This plate closes the underside of a self-driving ball machine and carries two electronic boxes on its upper face. It hangs from four posts with M5 threaded ends, whose lower faces stand 31.5 mm above the court; with y running back from the front pair, they are at x ±72, y 0 and x ±114, y 245. The motor controller (140 by 84 mm, 280 g) has M3 fixing ears at x ±75, y 209, and the brake unit (90 by 50 mm, 110 g) at x ±50, y 81. Drive wheels of 115 mm turn with their inner faces at x ±122 and their centres at y 36. Neither plate nor fixings may come closer than 25 mm to the court, and 400 are needed a year.

The boxes weigh 0.39 kg together, under 4 N, so strength hardly matters. I laser-cut a flat plate from 1.5 mm 5052. That is enough for press-in M3 nuts, whose shanks are 0.9 mm long; they go into four 4.2 mm holes, so each box comes off from above with a hex key.

The underside lies 30 mm above the court, and 2.75 mm button heads on the M5 screws leave 27 mm.

The outline follows the wheels. Between them the plate is 180 mm wide, 32 mm clear on each side. Behind them it widens to 256 mm, which takes in the rear posts at x ±114 and leaves 14 mm of metal outside their centres. The four post holes are 5.5 mm, enough play for M5 screws in four separate posts. Corners have a 14 mm radius. The laser leaves sharp edges, which a hand meets when the plate is taken down, so the outline is broken by 0.3 mm all round, above and below. The holes stay as cut, since the press-in nuts need all the metal at their rims.

The part in CadQuery (millimetres):

```python
"""Belly plate. z = 0 is the court; y runs back, and y = 0 lies 241 behind the front posts."""

import cadquery as cq

CLEARANCE = {2.5: 2.9, 3: 3.4, 4: 4.5, 5: 5.5, 8: 9}
CLINCH = {3: (4.2, 6.3, 1.5), 4: (5.4, 7.9, 2)}  # hole, body, height
EDGE_BREAK = 0.3  # on the outline, which a hand meets; the holes stay sharp for the press-in nuts
BELLY_Z, BELLY_T = 30, 1.5
BELLY_PLAN, BELLY_R = [(90, -262), (90, -135), (128, -110), (128, 20)], 14
POSTS = [(s * x, y) for s in (1, -1) for x, y in ((72, -241), (114, 4))]
DRIVER_SIZE, DRIVER_Y, BRAKE_SIZE, BRAKE_Y = (140, 84, 28), -32, (90, 50, 26), -160
EAR = 5


def both_sides(half):
    """A whole outline from its left half."""
    return [*half, *[(-x, y) for x, y in reversed(half) if x]]


DRIVER_SCREWS = [(s * (DRIVER_SIZE[0] / 2 + EAR), DRIVER_Y) for s in (1, -1)]
BRAKE_SCREWS = [(s * (BRAKE_SIZE[0] / 2 + EAR), BRAKE_Y) for s in (1, -1)]

plate = (
    cq.Workplane("XY", origin=(0, 0, BELLY_Z))
    .polyline(both_sides(BELLY_PLAN))
    .close()
    .extrude(BELLY_T)
    .edges("|Z")
    .fillet(BELLY_R)
    .faces("|Z")
    .edges()
    .chamfer(EDGE_BREAK)
)

plate = (
    plate.faces(">Z")
    .workplane(origin=(0, 0, 0))
    .pushPoints(POSTS)
    .hole(CLEARANCE[5])
    .pushPoints(DRIVER_SCREWS + BRAKE_SCREWS)
    .hole(CLINCH[3][0])
)

result = plate
```
